Four of these hold a camera drone's soft-mounted undercarriage up to its dampers, 4,000 a year in all. With the axis of a 12 mm aluminium rail as datum, x outward and y up, the part grips the rail and carries a 3 mm plate that lies at y = 10 and has 2.7 mm holes at x = ±9. The plate holds a rubber damper 13.6 mm along the rail and ends at x = 12.2. Above it, from about x = 4 to 17, the underside of a rotor arm lies at y = 33. The damper pulls up with 26 N in a 3 g manoeuvre. On a hard landing the rubber must not be crushed by more than 3 mm. The part must go anywhere along the rail.

Gripping, carrying and stopping can share one flat profile, so I mill it 8 mm thick from aluminium.

The bore is 12.05 mm, which slides on the open rail, with a 2.2 mm slit on the inner side. The screw at x = −9 passes through the plate and the upper jaw into a thread in the lower one, so it closes the clamp and holds the plate at once. The screw at x = +9 only holds the plate.

Outside the plate a 5 mm thick upright rises to y = 30. That leaves 3 mm to the arm, so a hard landing ends metal against arm before the damper is crushed. At its foot the upright is cut back 2 mm, which keeps the cutter's corner radius clear of the plate's edge. The upright and the outer face have no holes: no screw, pin or lead would use them, and any in the outer face would have to be drilled from a side that needs no other work, 4,000 times a year. The part is anodised black.

The part in FreeCAD (millimetres):

```python
"""Damper clamp. Round the rail, x outward and y up; the upright limits the damper's stroke."""

import math

import FreeCAD as App
import Part
from FreeCAD import Vector

CLEAR = {2: 2.2, 2.5: 2.7, 3: 3.2}  # clearance holes by thread
SLIT = 2.2
CLAMP_PLAY = 0.05
RAIL_Z = 348
RAIL_D = 12
RAIL_BORE = RAIL_D + CLAMP_PLAY
SEAT_Z = 358
SEAT_T = 3
CLAMP_T = 8
CLAMP_SCREW = 9


def drill(body, at, along, d, depth):
    return body.cut(Part.makeCylinder(d / 2, depth, Vector(*at), Vector(*along)))


top, side = SEAT_Z - RAIL_Z, CLAMP_SCREW + 3.5
z = -CLAMP_T / 2

# The seat's groove bites into the upright, with rounded corners
r = 1.2
back = side + 2.1
low, high = top + r, top + SEAT_T + 1 - r
angle = math.acos((side + 2 - (back - r)) / r)
rise = r * math.sin(angle)

points = [
    (side + 2, low - rise),
    (side + 2, top),
    (-side, top),
    (-side, -6),
    (-5, -8.5),
    (side, -8.5),
    (side + 5, -3),
    (side + 5, 30),
    (side, 30),
    (side, top + SEAT_T + 1),
    (side + 2, top + SEAT_T + 1),
    (side + 2, high + rise),
]
outline = Part.makePolygon([Vector(x, y, z) for x, y in points])
groove = [
    Part.makeCircle(r, Vector(back - r, high, z), Vector(0, 0, 1), 0, math.degrees(angle)),
    Part.LineSegment(Vector(back, high, z), Vector(back, low, z)).toShape(),
    Part.makeCircle(r, Vector(back - r, low, z), Vector(0, 0, 1), -math.degrees(angle), 0),
]
profile = Part.Face(Part.Wire(outline.Edges + groove))

clamp = profile.extrude(Vector(0, 0, CLAMP_T))
clamp = clamp.cut(Part.makeCylinder(RAIL_BORE / 2, CLAMP_T + 2, Vector(0, 0, z - 1)))
clamp = clamp.cut(Part.makeBox(side + 1, SLIT, CLAMP_T + 2, Vector(-side - 1, -SLIT / 2, z - 1)))
clamp = drill(clamp, (-CLAMP_SCREW, top, 0), (0, -1, 0), CLEAR[2.5], top)
clamp = drill(clamp, (-CLAMP_SCREW, 0, 0), (0, -1, 0), 2.5, 9)
clamp = drill(clamp, (CLAMP_SCREW, top, 0), (0, -1, 0), 2.5, 7.5)

result = clamp
Part.show(result)
```
